When a laboratory bottle is poured, the last drop must not creep down into its neck thread. Design the drip edge that fits round the glass rim.

Heights are from the rim, minus being down:
- The glass has a bead 39.0 mm across from -0.9 to 0, its top edge rounded by 0.6 mm.
- Under it is a groove 37.8 mm across, whose roof slopes from -1.65 up to the bead at -0.9.
- A flat ledge lies at -3.2.
- A screw cap comes down over everything. Its thread crests leave 42.45 mm, its ceiling stops at +3, and its inner seat reaches out to 36 mm.

The part is pressed on by hand, without glue, and can be peeled off. It stays on through washing, pouring and steam at 121 °C, and meets ethanol and dilute bleach. Quantity: 500,000 a year, at the lowest cost.

Polypropylene suits this: water wets it poorly, it bears the steam, and it flexes enough to snap. It is injection moulded and stripped off the core warm.

The pouring face rises outward to an edge 42.0 mm across with a 0.4 mm land. Stretched over the bead it measures 42.1, so the cap's thread passes with about 0.17 mm a side. The ring is 4 mm high and tops out at +1.2, well under the ceiling. Inside, a nose 38 mm across covers the rim's round, so drops run back onto the glass. Its 45° underside lets it strip over the core, which is 39.4 mm across at the ring's flared foot, at 1.4 / 38 = 3.7% stretch; warm polypropylene bears that.

The bore is 0.05 mm a side tight on the bead. Three 12° barbs catch 0.5 mm under it; a continuous hook would have to stretch all round, while this ring bends between barbs. At 121 °C it grows 1.5e-4 × 101 × 19.5 = 0.3 mm a side, which leaves 0.2 mm of catch. The underside hangs 0.4 mm above the ledge, room for the gate's stub.

The part in OpenSCAD (millimetres):

```openscad
// Pouring ring. Z = 0 is its underside, 2.8 below the rim; RIM_Z, SEAT_Z and RING_Z are heights above the bench that the bottle stands on.

$fn = 360;

RIM_Z = 225;
SEAT_R = 19.5;  // bead for the pouring ring
SEAT_Z = 224.1;
RIM_ROUND = 0.6;
GROOVE_SLOPE = 0.8;
DRAFT = 1;
LAND = 0.4;
RING_R = 21;  // passes inside the cap thread's crests of 42.45
RING_H = 4;
RING_Z = 222.2;  // above the bench; its gate's stub hangs clear of the ledge
RING_WALL = 0.7;
FLARE_Z = 2.9;
RING_GRIP = 0.05;  // a side: snug on the bead when cold,
RING_ENTRY = 0.2;  // flared below to lead in and to drain
NOSE = 0.5;  // covers the rim's edge, so that drops run back; upside down it bars the way
NOSE_LAND = 0.25;
BARBS = 3;  // the ring bends between them: about 45 N presses it on, 75 N pulls it off
BARB_ARC = 12;
BARB = 0.5;  // catch, more than the 0.35 that the ring grows at 140 C
BARB_PULL = 0.1;  // preload that draws the nose down
TAPER = tan(DRAFT);
RING_WALL_R = SEAT_R + RING_ENTRY + RING_WALL;
BARB_Z = SEAT_Z - (BARB - BARB_PULL) / GROOVE_SLOPE - RING_Z;

bore_r = SEAT_R - RING_GRIP;
nose_r = SEAT_R - NOSE;
barb_r = SEAT_R - BARB;
seat_z = SEAT_Z - RING_Z;
nose_z = RIM_Z - RING_Z + NOSE - RIM_ROUND * (2 - sqrt(2));  // its underside lies on the rim's round at 45 degrees

// Arc that rounds the inner corner p on the way from a to b, where the outline turns right.
function fillet(a, p, b, radius, steps = 12) =
    let (
        from = atan2(p[1] - a[1], p[0] - a[0]),
        to = atan2(b[1] - p[1], b[0] - p[0]),
        middle = (from + to) / 2 - 90,
        centre = p + radius / cos((from - to) / 2) * [cos(middle), sin(middle)]
    )
    [for (i = [0 : steps])
        let (t = from + (to - from) * i / steps + 90)
        centre + radius * [cos(t), sin(t)]];

module barb() {
    rotate([0, 0, -BARB_ARC / 2])
        rotate_extrude(angle = BARB_ARC)
            polygon([
                [SEAT_R, 0], [RING_WALL_R - LAND, 0], [RING_WALL_R - LAND, seat_z],  // back, within the wall
                [SEAT_R, BARB_Z + BARB / GROOVE_SLOPE], [barb_r, BARB_Z], [barb_r, BARB_Z - 0.2]  // catch, crest and lead-in
            ]);
}

module ring() {
    wall_foot = [RING_WALL_R, 0];
    wall_top = [RING_WALL_R + FLARE_Z * TAPER, FLARE_Z];
    flare_top = [RING_R, RING_H - LAND];

    rotate_extrude()
        polygon(concat(
            [[SEAT_R + RING_ENTRY, 0], wall_foot],  // underside and wall
            fillet(wall_foot, wall_top, flare_top, 0.5),
            [flare_top, [RING_R, RING_H], [nose_r, nose_z + NOSE_LAND]],  // pouring edge and face
            [[nose_r, nose_z], [bore_r, nose_z - (bore_r - nose_r)], [bore_r, seat_z]]  // nose and bore
        ));
}

union() {
    ring();
    for (i = [0 : BARBS - 1])
        rotate([0, 0, i * 360 / BARBS])
            barb();
}
```
